Design the member that holds the upper steering pivots of one robot axle. We need 1000 a year, two per robot. Measure x from the robot's middle and z from the ground.

It sits between two upright plates whose inner faces are 30 mm apart. These have 4.5 mm holes at (0, 101), (±79.5, 101) and (±44, 102.5). The ±44 screws hold one plate only; their driver comes through the other. They and the rest's nuts drop in from above.

The pivots are M5 screws, upright at x ±93. A 12 mm bearing flange is clamped against this member's underside at z 95, and a lock nut goes on top; the clamp must not loosen. Motor leads pass up at x ±30 through grommets that need a 16 mm hole. At worst a pivot pushes up 62 N and sideways 120 N at z 93. Tyres swing in to x ±112.

Nuts have to go in from above and bearings sit below, which suggests a U, open at the top. I fold it from 1 mm DC01: 30 mm wide outside to fill the gap between the plates, 11 mm high and 214 mm long, which stays clear of the tyres.

Overhanging the outer screws by 13.5 mm, 62 N gives 0.84 N m; 120 N, 4 mm off the neutral line, adds 0.5 N m. With 44 mm³ of section modulus at the screw holes that is 30 MPa, so 1 mm is enough.

Both walls carry the same five 4.5 mm holes, so a driver can pass straight through at x ±44. The floor has 5.1 mm holes for the M5 pivots, close enough to locate them, and two 16 mm holes for the grommets. The piece is powder coated, but the pivot holes and the seats round them are masked, because paint under a clamped bearing creeps and the nut goes slack.

The part in CadQuery (millimetres):

```python
"""Kingpin channel."""

import cadquery as cq

SHEET = 1
BEND_R = 1  # inside radius
M4_HOLE = 4.5
M5_HOLE = 5.1  # close and bare, as each M5 screw is a pivot's pin
SMALL_GROMMET = (16, 12, 21)
KINGPIN_X = 93
AXLE_GAP = 30
CHANNEL_Z, CHANNEL_TOP, CHANNEL_X = 95, 106, 107
CHANNEL_SCREW_X, CHANNEL_SCREW_Z = 79.5, 101
SPINE_SCREW_X, SPINE_SCREW_Z = 44, 102.5
MOTOR_LEAD_X = 30


def mirrored(half):
    """The points of one half of an outline, followed by their mirror images."""
    return [*half, *[(-x, y) for x, y in reversed(half)]]


inside = (
    cq.Workplane("XY", origin=(0, 0, CHANNEL_Z + SHEET))
    .box(2 * CHANNEL_X, AXLE_GAP - 2 * SHEET, CHANNEL_TOP - CHANNEL_Z - SHEET, centered=(True, True, False))
    .edges("|X and <Z")
    .fillet(BEND_R)
)
channel = (
    cq.Workplane("XY", origin=(0, 0, CHANNEL_Z))
    .box(2 * CHANNEL_X, AXLE_GAP, CHANNEL_TOP - CHANNEL_Z, centered=(True, True, False))
    .edges("|X and <Z")
    .fillet(BEND_R + SHEET)
    .cut(inside)
)

floor = cq.Workplane("XY", origin=(0, 0, CHANNEL_Z))
channel = channel.cut(floor.rarray(2 * KINGPIN_X, 1, 2, 1).circle(M5_HOLE / 2).extrude(SHEET))
channel = channel.cut(floor.rarray(2 * MOTOR_LEAD_X, 1, 2, 1).circle(SMALL_GROMMET[0] / 2).extrude(SHEET))

screws = (
    cq.Workplane("XZ")
    .pushPoints([(0, CHANNEL_SCREW_Z), *mirrored([(CHANNEL_SCREW_X, CHANNEL_SCREW_Z), (SPINE_SCREW_X, SPINE_SCREW_Z)])])
    .circle(M4_HOLE / 2)
    .extrude(AXLE_GAP, both=True)
)
channel = channel.cut(screws)

result = channel
```
